Under the square core of a hanging robot, one plate carries the turning arm. Taking the turning axis as datum, the core above is a tube, 76.2 mm square, with M3 threads at (±35.3, ±35.3) and 2 mm dowels at (35.7, −22) and (−35.7, 22). Below hangs a bearing, 70 mm across and 12 mm thick, whose outer ring takes six M3 screws on a 28.5 mm radius; inside it a 44 mm circle must stay open. The bearing passes on about 90 N of weight and a tilting moment of 5.3 N m. Four range sensors, 20 mm deep and 26 mm wide, look outward along the core's diagonals, centred 90 mm out, each held by one M4 screw from below. A signal lamp with an M5 stem stands 76 mm out on a diagonal. A 4 mm pin at (0, −43) must stop the arm's turn. Five are needed a year, for dry halls.

The load is modest: 90 / 6 + 2 × 5.3 / (6 × 0.0285) = 77 N on the worst bearing screw. Plate of 7.94 mm 6061 leaves 6.4 mm of thread under the bearing's seat, enough for the M3 screws.

A laser cuts the outline: a 96 mm square with four diagonal arms, 28 mm wide, that reach 102 mm. Each arm frames its sensor with 1 mm at the sides and 2 mm at the tip. The square reaches 48 mm because the stop pin at 43 mm needs metal outside it.

The bearing's seat is bored to 70.03 mm, 1.5 mm deep, so that it centres the bearing while the screws only clamp. The core's screws lie 50 mm from the axis, outside the bearing, and can be reached from below. The sensor screws are countersunk flush.

The model, in CadQuery:

```python
"""Star plate, drawn upside down: z = 0 lies against the core, z points down, and y runs against the core's y."""

import cadquery as cq

T8 = 7.94
CLEAR = {3: 3.4, 4: 4.5}
LEAD_IN = 0.4
PILOT_PLAY = 0.03  # between a bearing and its pilot
TIGHT = 0.02
CORE_W = 76.2
CORE_WALL = 4.76
RECESS = 1.5
STAR_HALF, STAR_R, STAR_ARM, SENSOR_R, LAMP_R = 48, 102, 28, 90, 76
SLEW_D = 70
SLEW_ROOM = 44
SLEW_OUTER_R = 28.5

DIAGONALS = (45, 135, 225, 315)
CORE_HOLES = [(x, y) for x in (-35.3, 35.3) for y in (-35.3, 35.3)]
CORE_DOWELS = [(s * (CORE_W - CORE_WALL) / 2, -s * 22) for s in (-1, 1)]
YAW_STOP = [(0, 43)]

piece = cq.Workplane("XY").rect(2 * STAR_HALF, 2 * STAR_HALF).extrude(T8)
for angle in DIAGONALS[:2]:
    arm = cq.Workplane("XY").rect(2 * STAR_R, STAR_ARM).extrude(T8)
    piece = piece.union(arm.rotate((0, 0, 0), (0, 0, 1), angle))
piece = piece.edges("|Z").fillet(2)

# Pilot and threads for the outer ring of a crossed-roller bearing
piece = (
    piece.faces(">Z").workplane(origin=(0, 0, 0))
    .hole(SLEW_D + PILOT_PLAY, RECESS)
    .faces(">Z").edges("%CIRCLE").edges(cq.selectors.RadiusNthSelector(-1))
    .chamfer(LEAD_IN)
)
piece = (
    piece.faces(">Z").workplane(origin=(0, 0, 0))
    .hole(SLEW_ROOM)
    .polarArray(SLEW_OUTER_R, 0, 360, 6)
    .hole(3)
)

piece = (
    piece.faces(">Z").workplane(origin=(0, 0, 0))
    .pushPoints(CORE_HOLES)
    .hole(CLEAR[3])
    .pushPoints(YAW_STOP)
    .cskHole(4 - TIGHT, 4 - TIGHT + 2 * LEAD_IN, 90)
    .polarArray(LAMP_R, 45, 360, 4)
    .hole(5)
    .polarArray(SENSOR_R, 45, 360, 4)
    .cskHole(CLEAR[4], round(2.24 * 4 + 0.05, 1), 90)
)

# The dowels enter from the core's side, where the workplane's y is the core's
piece = (
    piece.faces("<Z").workplane(origin=(0, 0, 0))
    .pushPoints(CORE_DOWELS)
    .cskHole(2, 2 + 2 * LEAD_IN, 90)
)

result = piece
```
